A laser scanner on the end of a factory cart needs a shield against drips and things that slide off the deck above.

- The scanner is 110 mm wide and 48 mm high, and reaches about 51 mm out from its seat. It is held by two M5 screws from behind the cart's end panel, 38 mm to each side of its centre. Its plug, 12 mm across, goes back through the panel at the centre.
- It looks forward and to both sides over 180 degrees, tilted 6 degrees down. Nothing may stand in that view.
- The frame's edge lies 32 mm above the scanner's centre and stands 3 mm ahead of the panel.
- The shield must stay in place when the scanner is changed.

The hall is washed down. Quantity: 100 a year.

Only the top needs cover, since the scanner must see ahead and to both sides. So the hood is an L of 2 mm DC01 sheet with a single bend: a back that lies between panel and scanner, and a roof above it.

The roof's inner face is 26 mm above the centre, 2 mm over the scanner, and its top ends 4 mm below the frame's edge. It reaches 58 mm from the panel, and with the view tilted down it stays out of the beam. The scanner sits on the hood's 2 mm back, which puts its front at 53 mm: a roof of 52 mm would end 1 mm short, and drips off its edge would land on the scanner and could run down its window. At 58 mm they fall 5 mm ahead of it. At 116 mm it is 3 mm wider than the scanner on each side.

The back has a 16 mm hole for the plug and 5.5 mm holes for the scanner's screws. Two more, 50 mm apart and 36 mm below the centre, hold the hood by itself while the scanner is off. It is powder coated.

The part in CadQuery (millimetres):

```python
"""Sensor hood. The origin is the scanner's centre on the panel's face; y points up, z away from the panel.
SENSOR_Z and HOOD_SCREW_Z are heights above the cart's rails."""

import cadquery as cq

SENSOR, SENSOR_Z, SENSOR_PITCH, SENSOR_HOLE, HOOD_T = (110, 48, 46), 356, 76, 16, 2
HOOD_PITCH, HOOD_SCREW_Z = 50, 320
CLEAR = {3: 3.4, 4: 4.5, 5: 5.5, 6: 6.6, 8: 9, 10: 11, 12: 13.5, 16: 17.5, 20: 22}  # ISO 273 medium
SIGNS = (1, -1)

SENSOR_SCREWS = [(s * SENSOR_PITCH / 2, SENSOR_Z) for s in SIGNS]
HOOD_SCREWS = [(s * HOOD_PITCH / 2, HOOD_SCREW_Z) for s in SIGNS]
HOOD_W = SENSOR[0] + 6
HOOD_BOTTOM = HOOD_SCREW_Z - SENSOR_Z - 8
HOOD_TOP = SENSOR[1] / 2 + 2 * HOOD_T
HOOD_FRONT = SENSOR[2] + 12  # the roof ends 5 mm past the tilted scanner's front
HOOD_HOLES = {CLEAR[5]: [(x, z - SENSOR_Z) for x, z in SENSOR_SCREWS + HOOD_SCREWS], SENSOR_HOLE: [(0, 0)]}

# The section of the sheet, bent at an inside radius of one thickness.
part = (
    cq.Workplane("YZ")
    .moveTo(HOOD_BOTTOM, 0)
    .lineTo(HOOD_TOP - 2 * HOOD_T, 0)
    .tangentArcPoint((HOOD_TOP, 2 * HOOD_T), relative=False)
    .lineTo(HOOD_TOP, HOOD_FRONT)
    .lineTo(HOOD_TOP - HOOD_T, HOOD_FRONT)
    .lineTo(HOOD_TOP - HOOD_T, 2 * HOOD_T)
    .tangentArcPoint((HOOD_TOP - 2 * HOOD_T, HOOD_T), relative=False)
    .lineTo(HOOD_BOTTOM, HOOD_T)
    .close()
    .extrude(HOOD_W / 2, both=True)
)
for size, points in HOOD_HOLES.items():
    part = part.cut(cq.Workplane("XY").pushPoints(points).circle(size / 2).extrude(HOOD_T))

result = part
```
